- Carries a pipetting needle's holder, a stirring magnet and a sensor board on a vertical slide.
- Datum: centre of the guide block's front face; x up, y out, z front.
- Block: 20 mm wide, M3 at x ±5, y ±7.5.
- Belt clamp behind: M3 at x ±7.5, y -15; a third screw's head, 4.5 mm across, at y -17.3.
- Needle holder in front: 2.5 mm pins at x -10.5 and 62, y -2.5; M3 at x 51.5, y -1.5; six M2.5 at x -30.5, -23.5 and -16.5, y -1.5 and 11.5.
- Magnet: 15 mm across, at x -90, y 20, its back at z 3, one M3, countersunk from behind; its tail, y 14 to 20, ends at x -70.
- Board: upright, against y 16, M2 at x 80 and 91, z 2.75.
- Position flag on the back: M2 at x 18.5 and 23.5, y 11.5.
- Load: 32 N along the needle, at y 5; the belt pulls at y -11.5.
- Yearly need: 300.

Nearly everything on the slide bolts flat against the bracket, so it is a plate: 6061, milled and anodised, 194 x 48 mm. It moves with the needle, so its outline follows the parts it holds, and two windows take out more metal.

The sensor board fixes the thickness. Its M2 threads go into the plate's edge, and 5.5 mm leaves 1.75 mm beside them. The same thickness sinks three of the block's screw heads by 3.2 mm, with 2.3 mm left beneath them, so that the holder can lie over two of them.

Needle and belt lie 16.5 mm apart, so a 32 N stall turns the slide with 0.53 N m. A rib, 18 mm long and 1.5 mm high, lies against the block's side and sets the plate square. It stands on one side only, so it can't take this turn alone: the block's four screws hold it by friction. At 1 kN each, 9 mm from the centre and with a friction of 0.15, they hold 5.4 N m, ten times as much.

At the lower end the plate is milled down to 3 mm for the magnet. The magnet has only one screw. The step's edge stops its tail from turning along as that screw is tightened; the other way only the screw's friction holds it. Two pressed pins locate the needle holder.

The head of the belt clamp's third screw lies in a slot 4.8 mm wide, which is open to the plate's edge. A round hole of that width would leave only 0.3 mm to the edge, too thin to mill soundly.

CAD program (FreeCAD, mm):

```python
"""Slide bracket."""

import FreeCAD as App
import Part
from FreeCAD import Vector

Y = Vector(0, 1, 0)
Z = Vector(0, 0, 1)
LEAD_IN = 0.3  # chamfer of reamed holes
PRESS = 0.02
CLEAR = {2: 2.4, 2.5: 2.9, 3: 3.4, 4: 4.5}  # ISO 273 medium
SINK_D, SINK_DEPTH = 6, 3.2  # counterbore for an M3 cap screw


def bores(kind, d, depth, way, *points):
    return [(kind, Vector(p), way, d, depth) for p in points]


GUIDE_9 = {"block_w": 20, "along": 10, "across": 15}
BOARD_T = 1.6
LIFT_RAIL_Y = 25
LIFT_RAIL_Z = 13.5
FLAG_HOLES = [(-5, 2.5), (-5, 7.5)]
LIFT_SENSOR_AT = Vector(183, 31.5, LIFT_RAIL_Z)
BRACKET_T, BRACKET_R, MAGNET_SEAT, MAGNET_SEAT_END = 5.5, 2.2, 3, -69.8  # the seat's end stops the magnet's tail as its screw is tightened
BRACKET_OUTLINE = [(-15, -20), (15, -20), (15, -6), (68, -6), (68, 4), (80, 10), (95, 10), (95, 16), (-40, 16), (-45, 23), (-78, 23), (-84, 28), (-99, 28), (-99, 10), (-53, 10), (-53, -5), (-15, -5)]
BRACKET_WINDOWS = [((-49, -36), (0, 11)), ((18, 48), (-2, 6))]
BRACKET_RIB = (18, 3, 1.5)  # lies against the lift block's side
PROBE_Y = 5
JAW_SCREW, CLAMP_SCREWS = (0, -17.3), [(-7.5, -15), (7.5, -15)]
JAW_SLOT_W = 4.8  # for the jaw screw's head; open to the edge, as a round hole would leave a wall of only 0.3
LIFT_FLAG_AT = Vector(16, LIFT_SENSOR_AT.y - LIFT_RAIL_Y, 0)
SADDLE_SCREWS = [(x, PROBE_Y + k * 6.5) for x in (-30.5, -23.5, -16.5) for k in (-1, 1)]
HOLDER_SCREW = (51.5, -1.5)
HOLDER_PIN = (2.5, 10)
HOLDER_PINS = [(-10.5, -2.5), (62, -2.5)]
MAGNET_AT = Vector(-90, 20, MAGNET_SEAT)
MAGNET_D = 15
PROBE_BOARD_AT = Vector(94, 16 + BOARD_T, 1)
PROBE_BOARD_HOLES = [(-14, 1.75), (-3, 1.75)]
LIFT_BLOCK_SCREWS = [(i * GUIDE_9["along"] / 2, k * GUIDE_9["across"] / 2, BRACKET_T) for k in (-1, 1) for i in (-1, 1)]
PROBE_BOARD_BORES = bores("tap through", 2, 6, -Y, *[(PROBE_BOARD_AT.x + x, PROBE_BOARD_AT.y - BOARD_T, PROBE_BOARD_AT.z + z) for x, z in PROBE_BOARD_HOLES])
SLIDE_BRACKET_BORES = [
    *PROBE_BOARD_BORES,
    *bores("clear", CLEAR[3], BRACKET_T, -Z, *LIFT_BLOCK_SCREWS, *[(x, y, BRACKET_T) for x, y in CLAMP_SCREWS]),
    *bores("sink", SINK_D, SINK_DEPTH, -Z, *LIFT_BLOCK_SCREWS[1:]),
    *bores("ream", HOLDER_PIN[0] - PRESS, BRACKET_T, -Z, *[(x, y, BRACKET_T) for x, y in HOLDER_PINS]),
    *bores("clear", CLEAR[3], MAGNET_SEAT, -Z, MAGNET_AT),
    *bores("cone", 6.72, 0, Z, (MAGNET_AT.x, MAGNET_AT.y, 0)),
    *bores("tap through", 2.5, BRACKET_T, -Z, *[(x, y, BRACKET_T) for x, y in SADDLE_SCREWS[:2]]),
    *bores("clear", CLEAR[2.5], BRACKET_T, -Z, *[(x, y, BRACKET_T) for x, y in SADDLE_SCREWS[2:]]),
    *bores("tap through", 3, BRACKET_T, -Z, (*HOLDER_SCREW, BRACKET_T)),
    *bores("tap through", 2, BRACKET_T, -Z, *[LIFT_FLAG_AT + Vector(y, -x, BRACKET_T) for x, y in FLAG_HOLES]),
]


def round_upright(shape, r):
    """Rounds the upright edges of a plate."""
    return shape.makeFillet(r, [e for e in shape.Edges if e.BoundBox.ZLength > 1])


def span(x, y, z, r=0):
    """A box between limits; r rounds its upright edges."""
    box = Part.makeBox(x[1] - x[0], y[1] - y[0], z[1] - z[0], Vector(x[0], y[0], z[0]))
    return round_upright(box, r) if r else box


def drill(piece, listed):
    """Cuts a piece's holes."""
    for kind, at, way, d, depth in listed:
        if kind == "cone":
            piece = piece.cut(Part.makeCone(d / 2, 0, d / 2, at, way))
            continue
        piece = piece.cut(Part.makeCylinder(d / 2, depth, at, way))
        if kind == "ream":
            piece = piece.cut(Part.makeCone(d / 2 + LEAD_IN, d / 2, LEAD_IN, at, way))
    return piece


def about(middle, size):
    return middle - size / 2, middle + size / 2


points = [Vector(x, y, 0) for x, y in BRACKET_OUTLINE]
plate = Part.Face(Part.makePolygon(points + points[:1])).extrude(Z * BRACKET_T)
bracket = round_upright(plate, BRACKET_R)
for x, y in BRACKET_WINDOWS:
    bracket = bracket.cut(span(x, y, (0, BRACKET_T), BRACKET_R))
bracket = bracket.cut(span((MAGNET_AT.x - MAGNET_D, MAGNET_SEAT_END), about(MAGNET_AT.y, 2 * MAGNET_D), (MAGNET_SEAT, BRACKET_T)))

# the slot's outer end lies beyond the plate's edge
x, y = JAW_SCREW
left, right = about(x, JAW_SLOT_W)
end = Part.Arc(Vector(right, y, 0), Vector(x, y + JAW_SLOT_W / 2, 0), Vector(left, y, 0)).toShape()
sides = Part.makePolygon([
    Vector(left, y, 0),
    Vector(left, y - JAW_SLOT_W, 0),
    Vector(right, y - JAW_SLOT_W, 0),
    Vector(right, y, 0),
])
slot = Part.Face(Part.Wire([end, *sides.Edges])).extrude(Z * BRACKET_T)
bracket = bracket.cut(slot)

length, width, height = BRACKET_RIB
rib = span(about(0, length), (GUIDE_9["block_w"] / 2, GUIDE_9["block_w"] / 2 + width), (-height, 0))
bracket = bracket.fuse(rib).removeSplitter()
bracket = drill(bracket, SLIDE_BRACKET_BORES)

result = bracket.removeSplitter()
Part.show(result)
```
